- Shields the two rear steering units of a rover from knocks. 3 a year.
- Datum: x = 0 is the rover's middle, y = 0 the plate's inner edge (y outward to the rear), z = 0 its underside.
- To be covered: x = ±240 to ±292, y = 15 to 65.
- Supports: two posts, 10 mm wide, at x = ±45, from y = 12 to 95. Their M3 screws come from below at y = 29 and 67 and reach 4.5 mm above z = 0.
- Below: a raised steering unit comes within 5.6 mm of z = 0.
- Inward: a rolling solar panel sweeps up to y = −9.8. When level it passes over at z = 22 to be removed.
- Room: x = ±400, y up to 220.
- Load: 50 N down at a tip. Sun, sand, splashes.

The plate hangs out 260 mm beyond each post, so it should be deep where it bends and light elsewhere. It can't grow downward, and the panel limits it above.

I mill it from 6061 plate: underside and outline first, then the curved top. It is 620 mm wide and 156 mm deep in the middle. There it is 10 mm thick at the inner edge and thins outward. The tips rise to about 16 mm, still below the panel. Strength doesn't ask for that: the bending is greatest at the posts, where about 10 mm has to do, and fades to nothing at the tips.

Twenty-five pockets underneath leave 3 mm ribs, a rim of at least 4 mm (26 mm at the middle of the outer edge) and at least 1.5 mm of skin. Solid strips 16 mm wide stay over the posts for the threads. At the first pocket 50 N makes 12.9 N m. If the inner rim and two ribs carried it alone, they would see about 100 MPa, well under yield.

The top stays closed, so sand can't collect in the pockets.

The part in FreeCAD (millimetres):

```python
"""Rear cross plate, pocketed underneath. WING_Y (its inner edge) and PYLON_SCREW_Y (the posts' screws) are measured from the rover's middle."""

import math
import FreeCAD as App
import Part
from FreeCAD import Vector

WING_Y = 278
WING_HALF = 310
WING_CHORD = 156
WING_TIP = 68
WING_RIM, WING_RIB, WING_SKIN, WING_CELL_R = 4, 3, 1.5, 8  # what the pockets underneath leave standing, and their corners
WING_CELL, WING_GRID, WING_BEAM = (62, 40), (4, 3), 16  # a pocket's size, columns and rows on each side, and the solid strip over each pylon
PYLON_X = 45
PYLON_SCREW_Y = (307, 345)
PITCH = {2: 0.4, 2.5: 0.45, 3: 0.5, 4: 0.7}


def tapped(places, d, depth):
    """A blind thread, with the core hole two pitches deeper."""
    holes = []
    for place in places:
        holes.append(Part.makeCylinder(d / 2, depth, place))
        holes.append(Part.makeCylinder((d - PITCH[d]) / 2, depth + 2 * PITCH[d], place))
    return holes


def wing_thickness(x, y):
    """The middle falls toward the outer edge, and the tips rise."""
    v = y / WING_CHORD
    return 10 - 7.5 * v**2 + (2.5 + 16 * v - 11 * v**2) * (x / WING_HALF) ** 2


def wing_top():
    """The same surface as a Bezier patch."""
    xs, ys = (-WING_HALF - 5, 0, WING_HALF + 5), (-5, WING_CHORD / 2, WING_CHORD + 5)
    poles = lambda a, b, c: (a, 2 * b - (a + c) / 2, c)
    rows = [poles(*(wing_thickness(x, y) for y in ys)) for x in xs]
    columns = [poles(*(row[j] for row in rows)) for j in range(3)]
    surface = Part.BezierSurface()
    surface.increase(2, 2)
    for i in range(3):
        for j in range(3):
            surface.setPole(i + 1, j + 1, Vector(xs[i], ys[j], columns[j][i]))
    return surface.toShape()


def wing_plan(inset=0):
    """The outline with its corners rounded by 16, drawn in by inset."""
    right, left = Vector(WING_HALF, WING_TIP, 0), Vector(-WING_HALF, WING_TIP, 0)
    edge = Part.Arc(right, Vector(0, WING_CHORD, 0), left).toShape()
    sides = Part.makePolygon([left, Vector(-WING_HALF, 0, 0), Vector(WING_HALF, 0, 0), right])
    plan = Part.Face(Part.Wire([edge] + sides.Edges))
    return plan.makeOffset2D(-16).makeOffset2D(16 - inset)


def wing_pocket(x, wide, row):
    """Centred on x, inside the rim, and in half millimetres as deep as the skin allows at its thinnest corner."""
    near = WING_RIM + row * (WING_CELL[1] + WING_RIB)
    core = Part.makePlane(
        wide - 2 * WING_CELL_R,
        WING_CELL[1] - 2 * WING_CELL_R,
        Vector(x - wide / 2 + WING_CELL_R, near + WING_CELL_R, 0),
    )
    core = wing_plan(WING_RIM + WING_CELL_R).common(core).Faces[0]
    cell = core.makeOffset2D(WING_CELL_R)
    thinnest = min(wing_thickness(max(abs(x) - wide / 2, 0), y) for y in (near, cell.BoundBox.YMax))
    return cell.extrude(Vector(0, 0, math.floor(2 * (thinnest - WING_SKIN)) / 2))


plate = wing_plan().extrude(Vector(0, 0, 25))
plate = plate.cut(wing_top().extrude(Vector(0, 0, 30)))

(wide, _), (columns, rows) = WING_CELL, WING_GRID
pockets = []
for column in range(columns):
    x = PYLON_X + (WING_BEAM + wide) / 2 + column * (wide + WING_RIB)
    for row in range(rows - (column == columns - 1)):  # the tip is a row narrower
        for s in (1, -1):
            pockets.append(wing_pocket(s * x, wide, row))
for row in range(rows):
    pockets.append(wing_pocket(0, 2 * PYLON_X - WING_BEAM, row))
for pocket in pockets:
    plate = plate.cut(pocket)

for hole in tapped([Vector(s * PYLON_X, y - WING_Y, 0) for s in (1, -1) for y in PYLON_SCREW_Y], 3, 5.3):
    plate = plate.cut(hole)

result = plate
Part.show(result)
```
